A wire mesh belt, 456 mm wide, carries pizzas on a robot's hand and turns back at the front edge. This part is what it turns round.

- It runs in two flanged plain bushes of 8 mm bore and 9 mm length. Their flange faces are 502 mm apart, and their outer ends 520 mm.
- The axis can move 4 mm from its middle position either way: forward to tension the belt, back to slacken it. In the middle position the side rails end 12 mm behind it.
- The turn should be tight, so that a pizza passes the gap to the next belt.
- Belt speed 0.4 m/s. The belt pulls with about 260 N in all, and with 650 N if it jams.
- Food contact, daily washing, and air of 230 °C at the oven's mouth for short spells.

1,500 a year.

Diameter is a trade between a tight turn and bending. The rails allow a radius of 8 mm at most when the belt is slackened. I take 14 mm across, which leaves 1 mm there.

As a solid bar on a 510 mm span it bends about 1.3 mm under 260 N, at 68 MPa. A jam gives 170 MPa, still below the yield of cold 304, but a hot roller may stay bent. That steel also suits food and washing.

The body is 501.6 mm long, with 0.2 mm of play at each flange. The journals are 7.96 mm across and 9 mm long, and end just inside the bushes.

Heat also takes up the end play: the roller uses up its 0.4 mm of end play once it is about 47 °C warmer than the frame, and then pushes the rails apart a little. That has to be tried at an oven.

Bar of the finished diameter is used, so only the ends are turned.

The model, in OpenSCAD:

```openscad
// Nose roller.

$fn = 96;

EDGE = 0.5;  // chamfer on turned edges
SLIP = 0.04;  // clearance of spigots and journals
RAIL_Y = 244;
RAIL_T = 8;
NOSE_D = 14;
NOSE_T = 8;

half = RAIL_Y + RAIL_T - 1.2;

// A turned bar along z, centred on the origin, chamfered at both ends.
module turned(d, length, edge = EDGE) {
    r = d / 2;
    h = length / 2;
    rotate_extrude()
        polygon([
            [0, -h], [r - edge, -h], [r, -h + edge],
            [r, h - edge], [r - edge, h], [0, h]
        ]);
}

union() {
    turned(NOSE_D, 2 * half);
    // journals at both ends
    turned(8 - SLIP, 2 * (half + NOSE_T + 1));
}
```
